A slanting strut braces a sensor arm on a satellite. Its lower end must be fastened beneath the body, past the edge of a solar panel. Four feet are needed a year.

Radii count from the craft's axis, heights from the panel's lower edge.
- Spacer block under the deck: flat underside at height -1 mm, radius 418 to 498 mm, 50 mm wide. M6 screws pass through it at radii 430 and 489 mm, 14 mm to either side.
- The panel's outer face is at radius 510 mm.
- The strut's end, 39.3 mm in diameter, has its centre at radius 729, height -27 mm, and rises outward at 39 degrees. Cross holes for M5 screws are 12 and 32 mm from the end; bond it over 44 mm with a 0.1 mm glue line.
- Stay above height -70 mm.
- Launch puts up to 800 N along the strut, either way.

The only way inward is under the panel, so the foot has a flat tongue that passes 1 mm below the panel's edge and screws up against the spacer.

The strut's line passes 166 mm from the outer screws, so they see 800 × 0.166 = 133 N·m. The tongue is 50 wide and 14 thick; less two 6.6 holes its section modulus is 1,200 mm³, which gives 110 MPa, well under the yield of 6061-T6, about 275. At 8 thick it would be over 330 MPa and fail.

Outside the panel the foot deepens to height -60, to take the socket: 39.5 bore, 44 deep, with about 5 mm cheeks that hold two M5 screws a side. Radii of 20 ease the two inside corners, where the underside drops and where the top rises to the socket, and a 56 × 22 slot takes about 150 g out of it.

I mill it on its side, which cuts the whole profile at once; the socket is bored on an angle plate.

CAD program (build123d, mm):

```python
"""Lower foot."""

from functools import cache
from math import cos, radians, sin, tan
from build123d import *

LIFT = 60  # the brackets' lower feet hang this far under the panels
CLEAR = {3: 3.4, 4: 4.5, 5: 5.5, 6: 6.6}
DECK_R = 500
RIM = 22
POCKET_R = 9
RIM_R = DECK_R - RIM / 2
RAILS = (230, 330, 430)  # ribs that equipment is screwed to
PORT_Z = 490
LOWER_D = 40
SOCKET = 44
SOCKET_WALL = 5
SOCKET_UNDER = 0.5
APEX_R = 1368
V_ANGLE = 39
LOWER_END = 778
SHOE_W, SHOE_TOP, SHOE_HEEL, SHOE_WINDOW, SHOE_PINS, SHOE_RIB = 50, -1, 622, (672, -30, 56, 22), (12, 32), (14, 6)
TONGUE_T = 14
TONGUE_END = 418
TONGUE_EDGE = 1
PAD_SCREWS = [(r, s * 14) for r in (RAILS[2], RIM_R) for s in (-1, 1)]
DOWN = (Align.CENTER, Align.CENTER, Align.MAX)
FLIP = Rot(180, 0, 0)


def polar(r, angle, y=0):
    """The point r out and y across, turned by angle."""
    a = radians(angle)
    return r * cos(a) - y * sin(a), r * sin(a) + y * cos(a)


def level(z, points, up=True):
    """Places on a face at height z that looks up or down."""
    return [Pos(x, y, z) * (Location() if up else FLIP) for x, y in points]


def facing(point, way):
    """A place on a face that looks along way."""
    return Location(Plane(point, z_dir=way))


def drill(places, d, depth):
    with Locations(*places):
        Cylinder(d / 2, depth, align=DOWN, mode=Mode.SUBTRACT)


def nearest(sketch, *points):
    return [sketch.vertices().sort_by_distance((*p, 0))[0] for p in points]


LOWER_HALF = LOWER_D / 2 + SOCKET_WALL
SLOPE = (cos(radians(V_ANGLE)), 0, sin(radians(V_ANGLE)))


def on_diagonal(back, up=0):
    """(radius, height) of the point that lies back from the apex along the lower strut, and up from its axis."""
    x, z = polar(-back, V_ANGLE, up)
    return APEX_R + x, PORT_Z + z


def diagonal_at(height, up):
    """Where the line that lies up from the lower strut's axis has that height."""
    x, z = on_diagonal(0, up)
    return x + (height - z) / tan(radians(V_ANGLE)), height


def strut_socket(x, z, way, d, width, pins=(SOCKET / 2,)):
    """The bonded seat of a strut, with threads in each cheek for the screws that pin it."""
    mouth = Vector(x, 0, z)
    drill([facing(mouth, way)], d - SOCKET_UNDER, SOCKET)
    drill([facing(mouth - Vector(way) * depth + (0, width / 2, 0), (0, 1, 0)) for depth in pins], 5, width)


@cache
def make_lower_foot():
    """Stands where it does on the craft: x is the radius, z the height."""
    under = SHOE_TOP - TONGUE_T
    throat, instep = diagonal_at(SHOE_TOP, LOWER_HALF), (SHOE_HEEL - LIFT - under, under)
    with BuildPart() as foot:
        with BuildSketch(Plane.XZ) as outline:
            Polygon((TONGUE_END, under), instep, (SHOE_HEEL, -LIFT), diagonal_at(-LIFT, -LOWER_HALF), on_diagonal(LOWER_END, -LOWER_HALF),
                    on_diagonal(LOWER_END, LOWER_HALF), throat, (TONGUE_END, SHOE_TOP), align=None)
            fillet(nearest(outline, throat, instep), 20)
            fillet(nearest(outline, (TONGUE_END, under), (TONGUE_END, SHOE_TOP)), TONGUE_EDGE)
            back, r = LOWER_END + SHOE_RIB[0], SHOE_RIB[1]
            with Locations(*[on_diagonal(back, s * (LOWER_HALF - 2)) for s in (-1, 1)]):
                Circle(r)
            fillet(nearest(outline, *[on_diagonal(back + t * r, s * LOWER_HALF) for s in (-1, 1) for t in (-1, 1)]), POCKET_R)
            with Locations(SHOE_WINDOW[:2]):
                SlotOverall(*SHOE_WINDOW[2:], mode=Mode.SUBTRACT)
        extrude(amount=SHOE_W / 2, both=True)
        strut_socket(*on_diagonal(LOWER_END), SLOPE, LOWER_D, SHOE_W, SHOE_PINS)
        drill(level(SHOE_TOP, PAD_SCREWS), CLEAR[6], TONGUE_T)
    return foot.part


result = make_lower_foot()
```
